Needed: the rear wall for a small doll's drawer, 900 a year. The drawer's side walls are 1.5 mm thick and 19.4 mm high, with 101.4 mm between them, and extend 46.5 mm back from a rebate in the drawer front. A 1.5 mm bottom panel lies between them, flush with their lower edges, and stops 1.5 mm short of their rear ends. The drawer runs in an opening 20 mm high, and its rear meets the case back when pushed home. When a child presses on the front of a drawer that is 30 mm out, the rear lifts against the board above with about 1.6 N.

The wall is a plain piece of 1.5 mm spruce, 101.4 mm long and 19.4 mm high, with the grain along its length. It fits between the sides and behind the bottom panel, so its outer face is flush with the ends of the sides and the whole rear of the drawer meets the case back.

It has the same thickness and height as the sides, so both can be cut from one strip, and the box can be glued up on a flat bench with every lower edge level. The upper edge keeps 0.6 mm of play in the opening and shares the 1.6 N lift with the sides.

The end-grain joints to the sides are small, 29 mm² each. The bottom panel's rear edge adds about 150 mm² of glue along the whole length. No slot or rebate is needed, so sawing to length finishes it.

The model, in FreeCAD:

```python
"""Drawer back."""

import FreeCAD as App
import Part
from FreeCAD import Vector

WIDTH = 116
STILE_W = 5.5
TIER_H = 20
SIDE_PLAY, HEAD_PLAY = 0.6, 0.6  # of the drawers in their openings
OPENING_W = WIDTH - 2 * STILE_W
THIN_T = 1.5  # drawer walls
DRAWER_W = OPENING_W - SIDE_PLAY
DRAWER_H = TIER_H - HEAD_PLAY
BOX_W = DRAWER_W - 2 * THIN_T
width = BOX_W
depth = THIN_T
height = DRAWER_H

result = Part.makeBox(width, depth, height, Vector(-width / 2, 0, 0))
Part.show(result)
```
